Design the rear closure of a robot's elbow. A motor's tail and a loop of cable stick out of the housing there, and both must be kept from dust and from the daily damp cloth.

Origin: the elbow axis at mid-width, x forward, z up. The housing's rear face is at x = -11. M3 threads in it lie at (y, z) = (±47, 90) and (±49, -52). The motor, 40 mm square, lies on z = 0 and ends at x = -70. The cable bundle, 14 mm thick, comes back at y = 30.5, z = 75, bends down and inward, and goes forward again at y = 0, z = 45. Its middle reaches back to x = -46, at z = 63 to 57.

On both sides stand the housing's ears, with inner faces 118 mm apart. Round hubs on them, 72 mm across about the elbow axis, reach in to y = ±54. Foam strip on the hubs should be squeezed to 2 mm. When the elbow swings, everything must stay within 115 mm of its axis. We build 400 a year.

The cap carries no load, has a shape that follows its contents, and must come off for service. A moulded ABS shell with a wall of about 2.5 mm does that.

It is 116 mm wide at the rim, 1 mm clear of each ear, and narrows to 104 at the back, which also gives draft. The inside ends at x = -73.5, 3.5 mm behind the motor. The top stays high over the cable loop and then slopes down, so the farthest edge stays about 104 mm from the axis.

The hubs reach in past the side walls, so each wall has a round notch of 38 mm radius: the hub's 36 plus the squeezed foam. The four corners are scalloped to let a driver reach the screws. Each screw clamps a brass sleeve through a 3 mm seat, metal on metal. Inside corners are blended so that the wall keeps an even thickness.

Bare on the housing's cast face, the rim would let dust and damp creep in. So it ends 1 mm short of that face, at x = -12, and bears on closed-cell foam, 1.5 mm thick and squeezed to 1 mm, that meets the strips on the hubs. The sleeves are 4 mm long, for the seat and the squeezed foam; a seat of 4 mm would leave the foam no room. Opposite the middle of the rim's lower edge, the housing's face has a relief for the mark of the cap's gate, 12 mm wide and 1 mm deep. The gap there is 2 mm, which one layer of foam would not fill, so a second piece of it is laid in the relief: together they are 3 mm thick and squeezed to 2 mm.

The part in CadQuery (millimetres):

```python
"""Elbow cap."""

import math
import cadquery as cq

DRAFT = 1.1  # of the cast housing, whose crowned top and bottom the cap continues
LEAN = math.tan(math.radians(DRAFT))
SKIN = 2.5  # wall of the mouldings


def paired(spots):
    return [(x, y * way) for x, y in spots for way in ((1, -1) if y else (1,))]


EAR_IN = 59
ELBOW_REAR = -11
CAP_ROWS = [(ELBOW_REAR, 58, -62, 101, 22, 14), (-45, 56.5, -59, 94, 18, 12), (-66, 54.5, -50, 54, 13, 11), (-76, 52, -36, 14, 10, 10)]
CAP_ROOM_ROWS = [(ELBOW_REAR + 1, 55.5, -59.6, 98.6, 19.5, 11.5), (-43.4, 54, -56.6, 91.6, 15.5, 9.5), (-63.8, 52.2, -48.2, 52.8, 10.5, 8.5),
                 (-72.3, 50.3, -36.6, 18.4, 8, 8)]
CAP_END_ROWS = [CAP_ROOM_ROWS[-1], (-73.2, 49.7, -35.3, 14.8, 7.6, 7.6), (-73.5, 48.8, -34.4, 13.2, 7, 7)]
SCALLOP_R, SCALLOP_BACK_R, SCALLOP_BLEND, KNEE_BLEND = 4.5, 5, 1, 2
CAP_SEAT, CAP_HUB_R = 4, 36  # from the housing to the sleeves' flanges: 3 of seat and 1 of gasket
GASKET = 1  # closed-cell foam under the rim, squeezed from 1.5
CAP_SEAL_GAP = 2
CAP_TAPS = [(y, z) for z, y in paired([(90, 47), (-52, 49)])]
LIMITER_HOLE = 4.95


def lofted(sections, ruled=True):
    return cq.Workplane(obj=cq.Solid.makeLoft(sections, ruled))


def elbow_section(x, half, bottom, high, top_r, bottom_r):
    """A rounded box whose top and bottom are crowned like the housing's."""
    crown = half * LEAN * 1.2
    corners = [(half, bottom + crown), (half, high - crown), (0, high), (-half, high - crown), (-half, bottom + crown), (0, bottom)]
    section = cq.Wire.makePolygon([cq.Vector(x, y, z) for y, z in corners], close=True)
    section = section.fillet2D(top_r, [v for v in section.Vertices() if abs(v.Y) > 1 and v.Z > (high + bottom) / 2])
    return section.fillet2D(bottom_r, [v for v in section.Vertices() if abs(v.Y) > half - 0.01 and v.Z < bottom + crown + 0.01])


def cap_corners(depth, grow, corner):
    """Scallops at the cap's corners, for its screws."""
    length, reach = 80, 20 - SCALLOP_R
    size, flare = 40 + 2 * grow, length * math.tan(math.radians(1.5))
    small = cq.Sketch().rect(size, size).vertices().fillet(corner)
    large = cq.Sketch().rect(size + 2 * flare, size + 2 * flare).vertices().fillet(corner + flare)
    scallops = cq.Workplane()
    for y, z in CAP_TAPS:
        centre = (ELBOW_REAR - depth, y + math.copysign(reach, y), z + math.copysign(reach, z))
        scallops = scallops.union(
            cq.Workplane("YZ", origin=centre)
            .placeSketch(small, large.moved(cq.Location((0, 0, -length))))
            .loft()
            .edges(">X")
            .fillet(SCALLOP_BLEND)
        )
    return scallops


skin = (
    lofted([elbow_section(*row) for row in CAP_ROWS])
    .cut(cap_corners(CAP_SEAT, 0, SCALLOP_R))
    .cut(cq.Workplane("YZ", origin=(ELBOW_REAR, 0, 0)).pushPoints(CAP_TAPS).circle(LIMITER_HOLE / 2).extrude(-CAP_SEAT))
)

backs = cap_corners(-3, SKIN - 0.2, SCALLOP_BACK_R)
knee_x, _, _, knee_z, _, _ = CAP_ROOM_ROWS[1]


def on_backs(edge):
    return backs.val().distance(cq.Vertex.makeVertex(*edge.positionAt(0.5).toTuple())) < 0.01


room = lofted([elbow_section(*row) for row in CAP_ROOM_ROWS]).cut(backs)
room = room.edges().filter(lambda e: abs(e.Center().x - knee_x) < 0.01 and e.Center().z > knee_z - 1).fillet(KNEE_BLEND)
room = room.edges().filter(lambda e: e.geomType() != "LINE" and e.Center().x < ELBOW_REAR and on_backs(e)).fillet(SKIN / 2)
room = room.union(lofted([elbow_section(*row) for row in CAP_END_ROWS], ruled=False))
# notches for the hubs of the ears
room = room.union(cq.Workplane("XZ").circle(CAP_HUB_R + CAP_SEAL_GAP).extrude(EAR_IN + 2, both=True))

# the rim leaves room for its gasket
rim = cq.Workplane("YZ", origin=(ELBOW_REAR - GASKET, 0, 0)).rect(150, 250).extrude(5)

result = skin.cut(room).cut(rim)
```
